The wrist of a robot has a cover on each side, and both joints must keep dust out, one of them also grease in. The same seal is to fit either side: 600 a year.

Sizes in mm, from the tilt axis, with the wrist running back from it:
- Outer edge of the joint: radius 100 round the axis, narrowing to 89 either side of centre at a straight back edge, 249 behind.
- Inner edge: radius 86, narrowing to 78 at 221 behind, where corners of 20 lead into a straight back edge, 239 behind.
- M5 screws: four at radius 94, at ±30° and ±90° from straight ahead; two at 110 behind, ±94; two at 220 behind, ±86.5.
- On one side, 6 mm dowels stand through the joint, 60 behind, ±93.
- That side's cover also steadies a gear hub, so the closed joint may be no thicker than 0.5.
- On the other side, a cable way 48 wide breaks through the housing's face of the joint, in the middle of the back. It leads into the hollow arm behind the wrist.
- Between that arm and the back of each cover is a gap of 1 at the joint, widening to 2.4 at the cover's crown. It is open to the arm's inside.

The joint is flat and machined, so a thin sheet seals it wherever both faces are whole. I take NBR, which stands grease, at 0.5 mm. The eight screws, at some 6 kN each, press its 125 cm² with about 4 MPa. So wide and thin a band of solid rubber hardly gives under that, and the joint closes at nearly 0.5 mm, on the limit. The sheet must therefore be bought at 0.5 mm or a little less, never over. So thin a sheet leaves the cover little room to tilt or shift the gear hub.

The gasket is a closed frame that follows both edges of the joint. Round the nose it is 14 mm wide. The 5.5 mm screw holes there leave 3.25 mm of rubber outside and over 5 mm inside, toward the grease.

On the cable side the gasket alone doesn't keep dust out. Over the 48 mm cable way it has no housing to press on, and dust can come in through the gap behind the covers. So once the wrist is on its arm and both covers are screwed down, a bead of MS polymer sealant closes that gap, 1 to 2.4 mm wide, round the back of each cover, from the joint on one side over the crown to the joint on the other. Both covers need it, since either gap leads into the arm and from there to the cable way. Whoever takes a cover off must cut its bead, and lay a new one afterwards.

The dowels get holes of 6.6 mm, so that they place the cover and don't drag the rubber. Both holes are in every gasket, since one shape then serves both sides, and where there are no dowels they stay closed between the two faces.

A laser cuts it from sheet. That needs no die, and a change to the joint needs no new tool.

The part in OpenSCAD (millimetres):

```openscad
// Wrist gasket.

$fn = 96;

CLEARANCE_M5 = 5.5;
CLEARANCE_M6 = 6.6;

function polar(r, angle, centre = [0, 0]) = centre + r * [cos(angle), sin(angle)];

WRIST_BACK = -250;
// behind its gears the wrist narrows toward its back
WRIST_WAIST = 11;
FLANK_X = -105;
FLANK_R = 600;
FLANK_SLOPE = 0.094;

// Circles as [x, y, radius], in the order in which the outline runs around them
function wrist_outline(r, back, corner) =
    let (rear = r - WRIST_WAIST + FLANK_SLOPE * (back + corner - WRIST_BACK) - corner)
    [
        [back + corner, -rear, corner],
        [FLANK_X, FLANK_R - r, FLANK_R],
        [0, 0, r],
        [FLANK_X, r - FLANK_R, FLANK_R],
        [back + corner, rear, corner]
    ];

COVER_PINS = [for (s = [-1, 1]) [-60, s * 186 / 2]];
COVER_SPOTS = [
    for (a = [-90, -30, 30, 90]) polar(94, a),
    for (p = [[-110, 94], [-220, 86.5]], s = [-1, 1]) [p[0], s * p[1]]
];
COVER_R = 100;
COVER_OUTLINE = wrist_outline(COVER_R, WRIST_BACK + 1, 2);
WRIST_POCKET = wrist_outline(86, WRIST_BACK + 11, 20);
GASKET = 0.5;

eps = 0.1;

function centre(c) = [c[0], c[1]];
function positive_angle(a) = (a % 360 + 360) % 360;

// Direction from a circle's centre to where the belt leaves it for the next
function belt_normal(a, b) =
    let (d = centre(b) - centre(a))
    atan2(d[1], d[0]) - acos((a[2] - b[2]) / norm(d));

// The belt's arc on each circle; straight runs join them
function belt_points(circles, steps = $fn) =
    let (
        n = len(circles),
        normals = [for (k = [0 : n - 1]) belt_normal(circles[k], circles[(k + 1) % n])]
    )
    [
        for (k = [0 : n - 1])
            let (
                start = normals[(k + n - 1) % n],
                swept = positive_angle(normals[k] - start)
            )
            for (i = [0 : steps])
                polar(circles[k][2], start + swept * i / steps, centre(circles[k]))
    ];

module belt(circles) {
    polygon(belt_points(circles));
}

module holes(spots, d) {
    for (p = spots)
        translate([p[0], p[1], -eps])
            cylinder(d = d, h = GASKET + 2 * eps);
}

// Over the cable way the gasket has nothing to press on: there a bead of sealant behind both covers, laid at assembly, keeps dust out
module gasket() {
    difference() {
        linear_extrude(GASKET)
            belt(COVER_OUTLINE);
        translate([0, 0, -eps])
            linear_extrude(GASKET + 2 * eps)
                belt(WRIST_POCKET);
        holes(COVER_SPOTS, CLEARANCE_M5);
        holes(COVER_PINS, CLEARANCE_M6);
    }
}

gasket();
```
